This is the middle section of a servo motor's frame, 76 mm long between a front flange and a rear housing. We need 20,000 a year. Measure from its front face and the shaft axis.

- Both neighbours enter with 122 mm spigots, 8 mm long. Each carries an O-ring that stands 123 mm across before it enters; their grooves then lie from 2.2 to 4.9 mm and from 71.9 to 74.6 mm. Four M5 screws run through at (56, 34) and its quarter turns; a 4 mm dowel at (34, 56) clocks each end.
- The stator ring, 120.1 mm across, lies from 11 to 51 mm and must be gripped and stopped. It puts out some 75 W of heat and 13.5 Nm of peak torque. A 3 mm pin on top, at 36 mm, backs the grip.
- The machine's M8 bolts stand on a 145 mm circle in front, with 16 mm washers and a driver behind them. The flange is 130 mm square.
- A power connector's base sits on top, centred at 55.5 mm, with four M3 screws in a 29.4 mm square and two 3 mm pegs, 10 mm either side of the middle at 35 mm. A plug 20 mm wide drops through below it. The base must be earthed through its two bare rails, 2.2 mm wide, which stand 21.6 mm either side of the middle from 34.5 to 72.5 mm. An earth lug needs an M4 screw at x = -12, 49 mm from the front.

Oil and coolant splash the outside.

Everything the outside must do is the same along the whole length: clear the bolts, carry the screws, shed heat. So I extrude it in 6063-T6, saw it 1 mm over length and face both ends to 76 mm, square to the bore; a sawn face would tilt the bearings in flange and rear housing. The corner recesses lie 64.3 mm from the axis, just inside the washers' 64.5 mm, and leave 4.3 mm of wall over the stator. The ribs beside them are 13 mm wide and hold the screw and dowel holes, which come with the profile and need no deep drilling.

The profile's bore is 118 mm. I bore it to 120 mm for the stator, which then sits 0.1 mm tight, and to 122 mm at both ends for the spigots. A 2.5 mm long lip of the original bore remains in front as the stop. Both mouths are tapered so that O-rings enter unhurt.

The grip holds only while the housing is cool. Aluminium outgrows the steel ring by 0.0014 mm per kelvin on this diameter, so the 0.1 mm is gone at about 93 °C. The ring must therefore go in on retaining resin, and the pin can take the whole peak torque: 13.5 Nm at 60 mm is 225 N, or 32 MPa of shear in 3 mm of steel.

On top I mill a stepped window for the plug, the threads, the pin's hole and shallow lands. The lands stay free of paint, so base and earth lug touch bare metal.

CAD program (FreeCAD, mm):

```python
"""Stator housing.

z runs rearward along the shaft and y points up. Depths count from the front flange's mounting face, 17 mm ahead of this part's own front face.
"""

import math
import FreeCAD as App
import Part
from FreeCAD import Vector

FRAME = 130
RIB_IN, RIB_OUT, RECESS_R, SWELL_R = 30, 43, 64.3, 67.5  # the recess clears an M8 washer, ISO 7089
PAD_HALF, GROOVE_R, HOUSING_END = 25, 66, 93
HOUSING_AT = 17  # the ribs are too thick to die-cast, so the housing is extruded and meets the flange in a seam
HOUSING_BORE_R, RIB_HOLE, SPARE_HOLE = 59, 6, 4.4  # as extruded
REGISTER_D = 122
SPIGOT_L = 8
TIE_X = 56
TIE_Y = 34
LEAD_IN_L, LEAD_IN_RISE = 2.2, 0.8  # 20 degrees, from a mouth wider than the O-ring, ISO 3601-2
REAR_LEAD_IN_L, REAR_LEAD_IN_RISE = 1.4, 0.65  # 25 degrees: the rear O-ring lies behind the holes of the base's screws
RAIL_W = 2.2
BOND_W = 3
BOND_DEEP = 0.2
POWER_AT = 72.5
SHELL_HOLES = 29.4
PIN_RING = 9
BOSS_W = 40
PLINTH_W = 46
PLINTH_FRONT = 48.5
WINDOW_AT, WINDOW, WINDOW_R = 72, ((28, 12), (21.6, 15)), 3  # for the leads, and longer for the plug
DOWEL_X, DOWEL_Y, DOWEL_D, DOWEL_L = 10, 20.5, 3, 3.3  # two pegs locate the base
EARTH_X, EARTH_Y, EARTH_LAND = -12, 64.7, 8
STACK_AT = 28
STATOR_R = 60
STATOR_PIN_AT = 53
STATOR_PIN_D = 3
RELIEF_W = 2
RELIEF_DEEP = 0.3
PIN_SLANT = PIN_RING * math.sqrt(0.5)
EARTH_AT = POWER_AT - PIN_SLANT


def corners(x, y):
    return [(x, y), (-x, y), (-x, -y), (x, -y)]


TIE_HOLES = [(TIE_X, TIE_Y), (-TIE_Y, TIE_X), (-TIE_X, -TIE_Y), (TIE_Y, -TIE_X)]
SPARE_HOLES = [(y, x) for x, y in TIE_HOLES]
SHELL_SCREWS = corners(SHELL_HOLES / 2, SHELL_HOLES / 2)
DOWELS = corners(DOWEL_X, DOWEL_Y)[:2]


def on_top(height, depth):
    """A placement that faces up, over the axis; its y points forward."""
    return App.Placement(Vector(0, height, depth), App.Rotation(Vector(1, 0, 0), -90))


def placed(shapes, placement):
    return [shape.transformed(placement.toMatrix()) for shape in shapes]


def block(width, height, x=0, y=0):
    """A box as long as the housing, centred on (x, y)."""
    return Part.makeBox(width, height, HOUSING_END - HOUSING_AT, Vector(x - width / 2, y - height / 2, HOUSING_AT))


def rod(radius, x=0, y=0):
    """A cylinder as long as the housing, centred on (x, y)."""
    return Part.makeCylinder(radius, HOUSING_END - HOUSING_AT, Vector(x, y, HOUSING_AT))


def upright_edges(shape):
    """The edges parallel to z."""
    return [e for e in shape.Edges if e.BoundBox.XLength < 0.01 and e.BoundBox.YLength < 0.01]


def sunk_hole(x, y, radius, depth):
    """A cylinder from z = 0 down."""
    return Part.makeCylinder(radius, depth, Vector(x, y, -depth))


def slot(start, end, width, base, height):
    """A round-ended bar between two centres, from z = base up."""
    p, q = Vector(start[0], start[1], base), Vector(end[0], end[1], base)
    along = (q - p).normalize() * (width / 2)
    across = Vector(-along.y, along.x, 0)
    edges = [
        Part.LineSegment(p - across, q - across).toShape(),
        Part.Arc(q - across, q + along, q + across).toShape(),
        Part.LineSegment(q + across, p + across).toShape(),
        Part.Arc(p + across, p - along, p - across).toShape(),
    ]
    return Part.Face(Part.Wire(edges)).extrude(Vector(0, 0, height))


def revolved(points):
    """A solid of revolution about z, through (radius, z)."""
    profile = Part.makePolygon([Vector(r, 0, z) for r, z in points + points[:1]])
    return Part.Face(profile).revolve(Vector(0, 0, 0), Vector(0, 0, 1), 360)


def ribbed_frame():
    """The ribbed outline that flange, stator housing and rear housing share."""
    half = FRAME / 2
    frame = rod(RECESS_R).multiFuse([block(FRAME, 2 * RIB_OUT), block(2 * RIB_OUT, FRAME)]).removeSplitter()
    sides = block(FRAME, 2 * RIB_IN).fuse(block(2 * RIB_IN, half, 0, -half / 2))  # the underside is like the sides
    frame = frame.cut(sides.cut(rod(SWELL_R)))
    for side in (1, -1):
        groove = block(RIB_IN - PAD_HALF, half, side * (PAD_HALF + RIB_IN) / 2, half)
        frame = frame.cut(groove.cut(rod(GROOVE_R)))
    frame = frame.removeSplitter()
    for lines, radius in (((RIB_OUT,), 3), ((RIB_IN, PAD_HALF), 1.3)):
        found = [
            e for e in upright_edges(frame)
            if any(abs(min(abs(e.CenterOfMass.x), abs(e.CenterOfMass.y)) - line) < 0.01 for line in lines)
        ]
        frame = frame.makeFillet(radius, found)
    return frame


def extruded_housing():
    holes = [rod(HOUSING_BORE_R)]
    for places, hole in ((TIE_HOLES, RIB_HOLE), (SPARE_HOLES, SPARE_HOLE)):
        holes += [rod(hole / 2, x, y) for x, y in places]
    return ribbed_frame().cut(holes)


def register(depth, way, lead_in, rise):
    """The bore for a spigot, from its mouth inward."""
    return [(REGISTER_D / 2 + rise, depth), (REGISTER_D / 2, depth + way * lead_in), (REGISTER_D / 2, depth + way * (SPIGOT_L + 0.5))]


STATOR_SEAT = [*register(HOUSING_END, -1, REAR_LEAD_IN_L, REAR_LEAD_IN_RISE), (STATOR_R, HOUSING_END - SPIGOT_L - 1.5), (STATOR_R, STACK_AT), (HOUSING_BORE_R - 1, STACK_AT)]
FRONT_REGISTER = [*register(HOUSING_AT, 1, LEAD_IN_L, LEAD_IN_RISE), (HOUSING_BORE_R - 1, HOUSING_AT + SPIGOT_L + 0.5)]
PAD_WALL = FRAME / 2 - HOUSING_BORE_R + 3
PLINTH_L = POWER_AT + BOSS_W / 2 - PLINTH_FRONT
RAILS, RAIL_L = [(side * (PLINTH_W - RAIL_W - 0.6) / 2, (PLINTH_L - BOSS_W) / 2) for side in (1, -1)], PLINTH_L - 6
BOND_L = RAIL_L - 1

housing = extruded_housing()
for bore in (STATOR_SEAT, FRONT_REGISTER):
    housing = housing.cut(revolved([(0, bore[0][1]), *bore, (0, bore[-1][1])]))
housing = housing.cut(Part.makeCylinder(STATOR_R + RELIEF_DEEP, RELIEF_W, Vector(0, 0, STACK_AT)))
housing = housing.removeSplitter()

windows = []
for width, length in WINDOW:
    window = Part.makeBox(width, length, PAD_WALL, Vector(-width / 2, -length, -PAD_WALL))
    windows.append(window.makeFillet(WINDOW_R, upright_edges(window)))
for window in placed(windows, on_top(FRAME / 2, WINDOW_AT)):
    housing = housing.cut(window)

# tapped through: M3 for the receptacle, M4 for the earth lug
holes = [sunk_hole(x, y, 1.5, PAD_WALL) for x, y in SHELL_SCREWS]
holes.append(sunk_hole(EARTH_X, POWER_AT - EARTH_AT, 2, PAD_WALL))
holes.append(sunk_hole(0, POWER_AT - STATOR_PIN_AT, STATOR_PIN_D / 2, PAD_WALL))  # reamed for the stator's pin
# bare lands for the base's rails
lands = [slot((x, y - BOND_L / 2), (x, y + BOND_L / 2), BOND_W, -BOND_DEEP, BOND_DEEP) for x, y in RAILS]
dowel_holes = [sunk_hole(x, y, DOWEL_D / 2, DOWEL_L) for x, y in DOWELS]
housing = housing.cut(placed(holes + lands + dowel_holes, on_top(FRAME / 2, POWER_AT)))

# bare land for the earth lug
earth_land = slot((EARTH_X, 0), (EARTH_X + EARTH_LAND, 0), 10, 0, 1)
housing = housing.cut(placed([earth_land], on_top(EARTH_Y, EARTH_AT)))

result = housing.removeSplitter()
Part.show(result)
```
